Two laser scanners guard this robot. They look out through a 50 mm high waist between its skirt and upper shell, and the waist needs a wall behind them to keep hands and dirt out.

Coordinates are from the robot's middle, x lengthwise. The scanners' axes stand at (−522, −392) and (522, 392), and their windows are 82 mm across. Each must see straight along both sides of the robot that meet at its corner.

Inside the wall, 13 mm hexagon spacers stand at (±360, ±368) and (±474, ±170). They carry the upper shell, which lifts off for service; the wall must not take its weight. The drive wheels' outer faces come out to y = ±384 when changed, within x = ±100. The wall stands on a flat steel ledge. Two pieces close the ring: 300 a year. Indoors.

The scanners' sight lines bound the wall at x = ±522 and y = ±392. An octagon 1032 × 776 mm outside lies 6 and 4 mm within them. Its cut corners, 108 mm each way, leave 42 mm behind each scanner's window.

With 2 mm sheet the inner face is at y = ±386, which still passes the drive wheels by 2 mm.

The ring divides into two equal halves, one turned half round against the other. Each is a laser-cut DC01 strip about 1.68 m long with four bends, 2 mm inside radius. The joints fall in the middle of the two cut corners that have no scanner, on flat sheet, where a butt weld is easy to grind.

The wall is 49.5 mm high in a 50 mm gap. The shell therefore rests on its spacers and lifts off freely.

CAD program (CadQuery, mm):

```python
"""Waist wall. Runs from the middle of one cut corner, round the scanner's corner at -x, -y, to the one opposite. z = 0 is the ledge's top."""

import cadquery as cq

LENGTH, WIDTH = 1300, 920
SKIN = 2
WAIST_L, WAIST_W, WAIST_CUT, WAIST_H = 1032, 776, 108, 49.5

# The waist's octagon
waist = (
    cq.Workplane("XY")
    .box(WAIST_L, WAIST_W, WAIST_H, centered=(True, True, False))
    .edges("|Z").chamfer(WAIST_CUT)
    .edges("|Z").fillet(2 * SKIN)
    .faces("|Z").shell(-SKIN)
)

x, y = (WAIST_L - WAIST_CUT) / 2, (WAIST_W - WAIST_CUT) / 2
side = (
    cq.Workplane("XY")
    .polyline([(-LENGTH, -WIDTH), (x + 10, -WIDTH), (x + 10, -y - 10), (x - 10, 10 - y), (10 - x, y - 10), (-x - 10, y + 10), (-LENGTH, y + 10)])
    .close()
    .extrude(WAIST_H)
)
wall = waist.intersect(side)

result = wall
```
